- Covers the drive on a robot's moving carriage and keeps hands off it. The motor's heat must get out.
- Datum: middle of the carriage plate in y, beam centre in x, plate underside z = 0. The plate spans x = −99 to 241, y = ±146, and is 19 mm thick. M4 screws enter its long edges at x = ±80, z = 10.
- Inside: a motor with its pulley from x = −14 to 189; cables up to z = 140; a belt clamp up to z = 159 near x = 67, whose upper screw heads reach out to y = 138.7 at z = 155.
- A beam with belt and switch flag leaves through the x = −99 end: y = 61 to 133, up to z = 153. The hood must come off upward with the beam in place.
- At each y edge a steel bolt head, 17 mm across flats, stands 15 mm out of the plate at x = 0, z = 8 and meets a buffer, 20 mm across.
- Switches 17 mm wide sit at x = −40 on both edges and x = 40 on the −y edge. Their cables turn inward at z = 24.
- Carriage accelerates at 4 m/s². 400 a year.

At 400 a year a vacuum-formed ABS shell needs only a simple tool. The walls are nominally 3 mm and lean 3° to release. The side edges are rounded to 16 mm, since forming thins a sharp corner.

The shell stands about 210 mm above its rim and clears the top of the belt clamp by over 40 mm, which leaves room for cables. Sideways the clamp's upper screw heads come within 0.2 mm of the wall, which is less than a formed shell can hold. The clamp's designer is therefore asked for countersunk M3 × 14 screws, flush with the clamp, in all four places, since the lower heads alone would leave only 1.3 mm; with all four flush, 1.7 mm is left. The rim sits 2 mm above the plate's underside, and four screws hold it.

The beam's opening is 75.5 mm wide and runs out through the rim, so the hood lifts straight off. Smaller rim notches do the same for bolts and switches: 26 mm wide at the bolts, 21 mm at the switches. The switch notches are taller, 26 mm against 20, because the cables turn in there.

The beam's opening must also keep hands out. The beam itself fills only y = 82 to 133, up to z = 127, and a plain opening as high as the belt would leave over 30 mm above it. So the opening's top steps down over flag and beam, and stays 3 to 6 mm above each part. Round the belt up to 11.5 mm is left, 150 mm from the belt drive, where ISO 13857 asks for 100 mm.

Beside the beam, under the flag, a gap 23 mm wide and over 100 mm high leads to the belt drive 85 mm behind, where ISO 13857 asks for 120 mm even behind a 20 mm slot. The hood cannot shut this gap, since the flag passes through it as the hood lifts. The carriage plate's designer is therefore asked for a sheet-steel angle, screwed onto the plate. Its upright spans y = 49 to 80 and z = 19 to 124, with its outer face at x = −91.5, so that it laps 10 mm behind the hood's wall. It leaves gaps of 8 mm or less, behind which 20 mm is enough, and the hood still lifts off over it. Without the angle, hands reach the drive.

Ten slanted slots in each long side, 4.8 mm wide, let warm air out. They and the openings are routed after forming.

The part in FreeCAD (millimetres):

```python
"""Hood.

The solid's z = 0 is its rim, 2 mm above the plate's underside; x and y are measured from the brief's datum.
HOOD_Z, HOOD_CROWN and the CROSS_ values are in the whole machine's coordinates, where the plate's underside is z = 649 and its middle y = -5.
"""

import math
import FreeCAD as App
import Part
from FreeCAD import Vector

Z = Vector(0, 0, 1)
SIDES = (-1, 1)
CLEAR = {3: 3.4, 4: 4.5, 5: 5.5, 6: 6.6, 8: 9, 10: 11}


def row(count, pitch):
    return [(k - (count - 1) / 2) * pitch for k in range(count)]


SWITCH = 17
SWITCH_X = 40
CARRIAGE_Y = -5
DRAFT, SHELL_T = 3, 3
LEAN = math.tan(math.radians(DRAFT))
HOOD_X, HOOD_HALF, HOOD_Z, HOOD_R = (-103, 245), 150, 651, 16
HOOD_CROWN = [(790, 30), (-65, 819, 120), (-42, 855, 28), (95, 872, 340), (792, 26)]  # shoulder height and radius; the hollow above it, and two corners; shoulder
LOUVRES, LOUVRE_PITCH, LOUVRE_W, LOUVRE_FROM, LOUVRE_RUN = 10, 14, 4.763, (-11, 51), (29, 50)
HOOD_NOTCH_R, NOTCH_DEPTH, SWITCH_GAP, RAM_GAP = 5, 5, (SWITCH + 4, 26), (26, 20)
HOOD_NOTCHES = {-1: ((-SWITCH_X, *SWITCH_GAP), (0, *RAM_GAP), (SWITCH_X, *SWITCH_GAP)), 1: ((-SWITCH_X, *SWITCH_GAP), (0, *RAM_GAP))}  # in each side: place, width and height
HOOD_END = App.Placement(Vector(HOOD_X[0], 0, 0), App.Rotation(Vector(0, 1, 0), -DRAFT) * App.Rotation(Vector(1, 1, 1), 120))  # parallel to the opposite wall, on which the hood stands to be routed
RIM = 8
# A seat lies under the head, with its direction out of the work; grip is from there to where the thread begins.
HOOD_SCREW_D, HOOD_SCREW_GRIP = 4, SHELL_T + 0.6
HOOD_SCREWS = [(Vector(x, s * (HOOD_HALF - LEAN * RIM), RIM), Vector(0, s, LEAN).normalize()) for s in SIDES for x in row(2, 160)]
CROSS_W = 50.8
CROSS_FACE = 78.7
CROSS_SKIM = 2  # the beam's face is milled this much deeper where its slide rails sit
CROSS_LAND = CROSS_FACE - CROSS_SKIM
CROSS_BACK = CROSS_LAND + CROSS_W
CROSS_BELT_Z = 794
BEAM_GAP_DEPTH = 47
BEAM_GAPS = [(a - CARRIAGE_Y, b - CARRIAGE_Y, top - HOOD_Z) for a, b, top in ((54, 72, 792), (64, 125, 779), (118, CROSS_BACK + 2, CROSS_BELT_Z + 12))]  # where flag, beam and belt leave the hood: from y, to y, and height; they overlap to one stepped opening


def upright(y=0):
    """The place of a side view, drawn in x and z."""
    return App.Placement(Vector(0, y, 0), App.Rotation(Vector(1, 0, 0), 90))


def extrude_both(face, depth, place):
    """A face drawn in XY, extruded by depth to each side and put in its place."""
    solid = face.extrude(Vector(0, 0, 2 * depth))
    solid.translate(Vector(0, 0, -depth))
    return solid.transformed(place.toMatrix())


def directions(spots, k):
    """The directions of the polygon's sides into and out of corner k."""
    a = (spots[k] - spots[k - 1]).normalize()
    b = (spots[(k + 1) % len(spots)] - spots[k]).normalize()
    return a, b


def outline(*corners):
    """A polygon of corners (x, y) or (x, y, radius)."""
    spots = [Vector(c[0], c[1], 0) for c in corners]
    bends = []
    for k, c in enumerate(corners):
        p = spots[k]
        if len(c) == 3:
            a, b = directions(spots, k)
            half_turn = a.getAngle(b) / 2
            t = c[2] * math.tan(half_turn)
            middle = p + (b - a).normalize() * (c[2] / math.cos(half_turn) - c[2])
            bends.append((p - a * t, middle, p + b * t))
        else:
            bends.append((p, p, p))
    edges = []
    for k, c in enumerate(corners):
        if len(c) == 3:
            edges.append(Part.Arc(*bends[k]).toShape())
        edges.append(Part.LineSegment(bends[k][2], bends[(k + 1) % len(bends)][0]).toShape())
    return Part.Face(Part.Wire(edges))


def slanted_slots(count, pitch, width, start, run):
    a = Vector(start[0], start[1], 0)
    along = Vector(run[0], run[1], 0)
    b = a + along
    u = along.normalize() * (width / 2)
    n = Z.cross(u)
    slot = Part.Face(Part.Wire([
        Part.LineSegment(a - n, b - n).toShape(),
        Part.Arc(b - n, b + u, b + n).toShape(),
        Part.LineSegment(b + n, a + n).toShape(),
        Part.Arc(a + n, a - u, a - n).toShape(),
    ]))
    return [slot.translated(Vector(k * pitch, 0, 0)) for k in range(count)]


def inset(corners, by):
    """The corners (x, y, radius) of an anticlockwise polygon, moved inward."""
    spots, out = [Vector(c[0], c[1], 0) for c in corners], []
    for k, c in enumerate(corners):
        a, b = directions(spots, k)
        p = spots[k] + Z.cross(a + b) * (by / (1 + a.dot(b)))
        out.append((p.x, p.y, *[r - math.copysign(by, a.cross(b).z) for r in c[2:]]))
    return out


def shell_body(corners, half, edge, wall):
    """The outside of a formed cover, or with `wall` its inside: a side view in x and z, drafted and rounded toward both ends in y."""
    low, high = min(c[1] for c in corners), max(c[1] for c in corners)
    left, right = min(c[0] for c in corners), max(c[0] for c in corners)
    body = extrude_both(outline(*inset(corners, wall)), half + 10, upright())

    bottom, top = low - 10, high + 10
    y_bottom, y_top = [half - LEAN * z - wall / math.cos(math.radians(DRAFT)) for z in (bottom, top)]
    x = left - 10
    section = Part.Face(Part.makePolygon([
        Vector(x, -y_bottom, bottom), Vector(x, y_bottom, bottom),
        Vector(x, y_top, top), Vector(x, -y_top, top), Vector(x, -y_bottom, bottom),
    ]))
    body = body.common(section.extrude(Vector(right - left + 20, 0, 0))).Solids[0]

    ends = [f for f in body.Faces if isinstance(f.Surface, Part.Plane) and abs(f.normalAt(0, 0).y) > 0.9]
    return body.makeFillet(edge - wall, [e for f in ends for e in f.Edges if e.CenterOfMass.z > low + wall + 1])


def hood_body(wall):
    (left, left_r), hollow, brow, crown, (right, right_r) = HOOD_CROWN
    corners = [(HOOD_X[0] + LEAN * -10, -10), (HOOD_X[1] - LEAN * -10, -10), (HOOD_X[1] - LEAN * (right - HOOD_Z), right - HOOD_Z, right_r),
               *[(x, z - HOOD_Z, r) for x, z, r in (crown, brow, hollow)], (HOOD_X[0] + LEAN * (left - HOOD_Z), left - HOOD_Z, left_r)]
    return shell_body(corners, HOOD_HALF, HOOD_R, wall)


def notch(left, right, high):
    """An opening that is routed into a rim."""
    low = -2 * HOOD_NOTCH_R - 2
    return outline(*[(x, z, HOOD_NOTCH_R) for x, z in ((left, low), (right, low), (right, high), (left, high))])


hood = hood_body(0).cut(hood_body(SHELL_T))
hood = hood.cut(Part.makeBox(500, 500, 50, Vector(-200, -250, -50)))
for s, notches in HOOD_NOTCHES.items():
    for x, w, high in notches:
        hood = hood.cut(extrude_both(notch(x - w / 2, x + w / 2, high), NOTCH_DEPTH, upright(s * HOOD_HALF)))
for gap in BEAM_GAPS:
    hood = hood.cut(extrude_both(notch(*gap), BEAM_GAP_DEPTH, HOOD_END))
for slot in slanted_slots(LOUVRES, LOUVRE_PITCH, LOUVRE_W, LOUVRE_FROM, LOUVRE_RUN):
    hood = hood.cut(extrude_both(slot, HOOD_HALF, upright()))
for seat, out in HOOD_SCREWS:
    hood = hood.cut(Part.makeCylinder(CLEAR[HOOD_SCREW_D] / 2, HOOD_SCREW_GRIP + 1, seat - out * HOOD_SCREW_GRIP, out))

result = hood.removeSplitter()
Part.show(result)
```
